Gas leaving a diffusion pump travels horizontally and must turn up to the backing flange. This pipe makes the turn. Measure from the point where the horizontal and vertical axes cross.

- Horizontal end: joined end to end with a cone of 50.8 mm outside and 46.8 mm inside diameter, 75 mm from the datum.
- Upper end: stands in a flange socket of 51.15 mm diameter, 8 mm deep, whose seat is 155 mm above the datum.
- A baffle is pushed in from above: 45 mm plates on a rod that reaches 82 mm below the pipe's upper end. It needs a straight bore.
- Oil must drain toward the cone.
- Vacuum inside, 1 bar outside; as few joints as possible; 400 a year.

One bent tube does the work of a bought elbow and a length of pipe, and saves the weld between them. The stock is 50.8 × 2 mm 304 tube, which matches the cone at one end and enters the socket at the other.

The baffle needs 82 mm of straight pipe out of 155 mm, which leaves 73 mm for the bend. A centre-line radius of 73 mm uses all of it, and leaves a 2 mm straight edge at the cone. That is only 1.4 diameters, so the tube is bent on a mandrel to keep the bore round.

The 46.8 mm bore gives the 45 mm plates 0.9 mm a side. The bend has no step or pocket, so oil runs down the riser and round to the cone.

CAD program (build123d, mm):

```python
"""Foreline elbow, drawn upside down: the axes cross at the origin, the cone's end is at X = 75 and the upper end at Z = -155."""

from collections import namedtuple
from math import ceil, cos, pi, radians, sin, sqrt, tan
from build123d import *

WALL = 2
FORE_Z = 365
FORE_D = 50.8
ELBOW_R = 73
ELBOW_LEG = 2
FLANGE_Z = 202
FLANGE_T = 16
FLANGE_SOCKET = 8
RISER_Z = FLANGE_Z + FLANGE_T - FLANGE_SOCKET
PIPE_BEND = 13
X = Vector(1, 0, 0)
Z = Vector(0, 0, 1)
Bend = namedtuple("Bend", "start heading toward radius angle pitch")


def pose(bend, share=1):
    """Point, heading and the way to the centre, part way through a bend."""
    start, heading, toward, radius, angle, pitch = bend
    s, c = sin(radians(angle * share)), cos(radians(angle * share))
    rise = heading.cross(toward) * (pitch * angle * share / 360)
    return start + (heading * s + toward * (1 - c)) * radius + rise, heading * c + toward * s, toward * c - heading * s


def corner(before, at, after, radius=PIPE_BEND):
    heading, onward = (at - before).normalized(), (after - at).normalized()
    angle, toward = heading.get_angle(onward), (onward - heading * heading.dot(onward)).normalized()
    return Bend(at - heading * radius * tan(radians(angle / 2)), heading, toward, radius, angle, 0)


def winding(run):
    """Pairs of tangent arcs along a run of pitched bends, level at both ends."""
    steps = [(b, (k + 1) / ceil(b.angle / 90)) for b in run for k in range(ceil(b.angle / 90))]
    steps.insert(0, (run[0], 6 / run[0].angle))
    steps.insert(-1, (run[-1], 1 - min(6 / run[-1].angle, 0.5)))
    slopes = [b.pitch / (2 * pi * b.radius) for b, _ in steps]
    a, way_a = run[0][:2]
    for step, slope in zip(steps, [(s + t) / 2 for s, t in zip(slopes, slopes[1:])] + [0]):
        b, heading, toward = pose(*step)
        way_b = (heading + heading.cross(toward) * slope).normalized()
        chord, along = (b - a).length, (b - a).dot(way_a + way_b)
        leg = chord**2 / (along + sqrt(along**2 + 2 * (1 - way_a.dot(way_b)) * chord**2))
        joint = (a + b + (way_a - way_b) * leg) / 2
        first = Edge.make_tangent_arc(a, way_a, joint)
        yield from (first, Edge.make_tangent_arc(joint, first % 1, b))
        a, way_a = b, way_b


def elbow_route():
    start, end = Z * (RISER_Z - FORE_Z), X * (ELBOW_R + ELBOW_LEG)
    return start, [corner(start, Vector(), end, ELBOW_R)], end


route = elbow_route()
d = FORE_D
wall = WALL

at, *runs, end = route
edges = []
for run in runs:
    if (run[0].start - at).length > 0.01:
        edges.append(Edge.make_line(at, run[0].start))
    at = pose(run[-1])[0]
    edges += winding(run) if run[0].pitch else [Edge.make_tangent_arc(run[0].start, run[0].heading, at)]
if (end - at).length > 0.01:
    edges.append(Edge.make_line(at, end))
path = Wire(edges)
mouths = [Plane(path @ k, z_dir=path % k) * Face(Wire.make_circle(d / 2), [Wire.make_circle(d / 2 - wall)]) for k in (0, 1)]

result = Solid(Shell(mouths + [face for rim in mouths[0].wires() for face in Shell.sweep(rim, path).faces()]))
```
